Electronics on the hub of a crop-spraying drone need a cover against sun, spray and rain. Heights here are from the plane of the six arms' axes, distances from the hub's vertical axis. The hub is a hexagon, 226 mm to its cut corners, where the arms leave, and 207 mm to its flats, between −21.5 and +21.5 mm. Arm tubes of 30 mm pass out at the corners. At each corner a bracket face, 231.3 mm out and leaning inward 3°, offers an M3 thread at +32 mm. A 60 mm antenna, 150 mm aft, reaches +60.5 mm; the flight controller in the middle, 48 × 72 mm, reaches +49.5 mm. A 90 g radar, 66 mm square, sits on the front flat at +6 mm on two M4 screws 40 mm apart. The yearly need is 400.

Four hundred a year is too few to pay for a large injection mould, so the cover is vacuum formed from ASA, which keeps its strength in sunlight. The wall is 1.5 mm. Sides leaning 3° let it off the tool and match the brackets; the edges are rounded to 5 mm.

The skirt measures 472 mm over the corners and 434 mm over the flats. It hangs to −29 mm, below the hub's lower plate. Beside the upper plate about 6 mm stays free.

The roof is a deck at +45 mm with two crossing ridges that rise to +64 mm. The fore-and-aft ridge clears the flight controller and leaves 2 mm over the antenna.

Six notches, 35 mm wide and open at the skirt, let the canopy drop over the arms with 2.5 mm at each side. They are routed after forming. The bracket holes are 3.4 mm and the radar's 4.5 mm.

The part in CadQuery (millimetres):

```python
"""Canopy. Height 0 is the skirt's edge, 29 mm below the arms' axes; the front points to -y. ARM_Z and CANOPY_Z alone are heights over the ground."""

from math import cos, radians, sin, tan
import cadquery as cq

ARMS, ARM_STEP = 6, 60
ARM_Z = 458
CLEAR = {3: 3.4, 4: 4.5, 5: 5.5, 6: 6.6}  # holes for screws
BLOCK = 600  # what faceted forms are cut from
CANOPY_Z, CANOPY_WALL, CANOPY_DRAFT, CANOPY_BLEND = 429, 1.5, 3, 5
CANOPY_CORNER, CANOPY_FLAT, DECK_H, RIDGE_H = 236, 217, 74, 93
LONG_RIDGE = [(0, 68, 45), (90, 200, 190)]  # the way a flank faces, its distance at the deck and at the top
CROSS_RIDGE = [(90, 90, 65)]
NOTCH_W, CANOPY_SCREW_H = 35, 61
RADAR_H = 35
RADAR_SCREWS = 40


def polar(r, angle):
    return r * cos(radians(angle)), r * sin(radians(angle))


def hexagon(flat, first_corner):
    """The corners of a hexagon with its sides at that distance from the middle."""
    radius = flat / cos(radians(ARM_STEP / 2))
    return [polar(radius, first_corner + k * ARM_STEP) for k in range(ARMS)]


def hub_prism(corner, flat, height, draft):
    """A hexagon whose corners, at the arms, are cut off."""
    sides = cq.Workplane("XY").polyline(hexagon(flat, 0)).close().extrude(height, taper=draft)
    corners = cq.Workplane("XY").polyline(hexagon(corner, ARM_STEP / 2)).close().extrude(height, taper=draft)
    return sides.intersect(corners)


def canopy_plane(reach, height):
    """The canopy's leaning wall at that distance along x from its middle; the plane's z points out."""
    lean = radians(CANOPY_DRAFT)
    return cq.Plane(
        origin=(reach - height * tan(lean), 0, height),
        xDir=(0, 1, 0),
        normal=(cos(lean), 0, sin(lean)),
    )


def ridge(flanks):
    piece = cq.Workplane("XY", origin=(0, 0, DECK_H)).box(
        BLOCK, BLOCK, RIDGE_H - DECK_H, centered=(True, True, False)
    )
    for facing, foot, crown in flanks:
        piece = piece.intersect(
            cq.Workplane("XZ")
            .polyline([(-foot, DECK_H), (foot, DECK_H), (crown, RIDGE_H), (-crown, RIDGE_H)])
            .close()
            .extrude(BLOCK, both=True)
            .rotate((0, 0, 0), (0, 0, 1), facing)
        )
    return piece


def canopy_form():
    """The outside of the canopy, solid."""
    top = (
        cq.Workplane("XY")
        .box(BLOCK, BLOCK, DECK_H, centered=(True, True, False))
        .union(ridge(LONG_RIDGE))
        .union(ridge(CROSS_RIDGE))
    )
    return (
        hub_prism(CANOPY_CORNER, CANOPY_FLAT, RIDGE_H + 10, CANOPY_DRAFT)
        .intersect(top)
        .edges("not <Z")
        .fillet(CANOPY_BLEND)
    )


canopy = canopy_form().faces("<Z").shell(-CANOPY_WALL)

notch = (
    cq.Workplane("YZ", origin=(CANOPY_CORNER - 10, 0, 0))
    .slot2D(2 * (ARM_Z - CANOPY_Z) + NOTCH_W, NOTCH_W, 90)
    .extrude(20)
)
screw = cq.Workplane(canopy_plane(CANOPY_CORNER, CANOPY_SCREW_H)).circle(CLEAR[3] / 2).extrude(-5)
for k in range(ARMS):
    for tool in (notch, screw):
        canopy = canopy.cut(tool.rotate((0, 0, 0), (0, 0, 1), k * ARM_STEP))

radar_screws = (
    cq.Workplane(canopy_plane(CANOPY_FLAT, RADAR_H))
    .pushPoints([(-RADAR_SCREWS / 2, 0), (RADAR_SCREWS / 2, 0)])
    .circle(CLEAR[4] / 2)
    .extrude(-5)
    .rotate((0, 0, 0), (0, 0, 1), -90)
)
canopy = canopy.cut(radar_screws)

result = canopy
```
